Two of these hold a robot's controller board above its chassis board, so we need 6,000 a year. Datum: the chassis board's top, on the post's axis.

The controller's underside is at 35 mm. Both boards are 1.6 mm thick, with holes of 3.4 mm below and 3.5 mm above. An M3 × 8 screw comes from below, and a hand-tightened M3 stud, 8 mm long, from above.

The controller's hole is a bare electrical contact that pupils use, and it must stay insulated from the chassis.

The controller overhangs to the rear. A pupil's 3 N press can land 60 mm behind the two posts, which share it. At 23 mm up, a servo screw's head comes to about 3.3 mm from the axis. The servo's lead is wound round the posts.

Insulation rules out a plain metal post, so I turn it from nylon rod, PA6. It is also light, about 1 g each.

The diameter is 6 mm, which leaves roughly 0.3 mm to the servo screw. It is enough: the press gives 3 × 60 / 2 = 90 N mm per post, and the weakest section, around the M3 thread, has a modulus of 20 mm³. That makes 4.5 MPa, well within nylon's strength.

The length is 35 mm, faced at both ends so that the boards lie parallel. Each end is tapped M3 for 8.5 mm. Screw and stud reach 6.4 mm past their boards, so neither bottoms before it clamps. The drill goes to 11 mm to give the tap room. The two ends are alike, so the post cannot be fitted upside down.

Chamfers of 0.3 mm take the burr off the outer edges.

The part in build123d (millimetres):

```python
"""Post."""

from math import radians, tan
from build123d import *

EDGE = 0.3
POST_D, POST_L, POST_LEAD, POST_THREAD, POST_DRILLED = 6, 35, 0.2, 8.5, 11


def rounded_outline(*corners):
    """A face through corners (x, y) or (x, y, radius)."""
    with BuildSketch() as outline:
        Polygon(*[c[:2] for c in corners], align=None)
        for x, y, radius in (c for c in corners if len(c) == 3):
            fillet(outline.vertices().sort_by_distance((x, y, 0))[0], radius)
    face = outline.face()
    return face if face.normal_at().Z > 0 else -face


def revolved(*corners):
    """A solid of revolution about Z through corners (r, z) or (r, z, radius)."""
    with BuildPart() as solid:
        revolve(Plane.XZ * rounded_outline(*corners), Axis.Z)
    return solid.part


r, core = POST_D / 2, 2.5 / 2  # tapped M3 from both ends
end = [(0, POST_DRILLED + core / tan(radians(59))), (core, POST_DRILLED), (core, POST_THREAD), (1.5, POST_THREAD), (1.5, POST_LEAD), (1.5 + POST_LEAD, 0), (r - EDGE, 0), (r, EDGE)]
with BuildPart() as post:
    add(revolved(*end, *[(a, POST_L - z) for a, z in reversed(end)]))

result = post.part
```
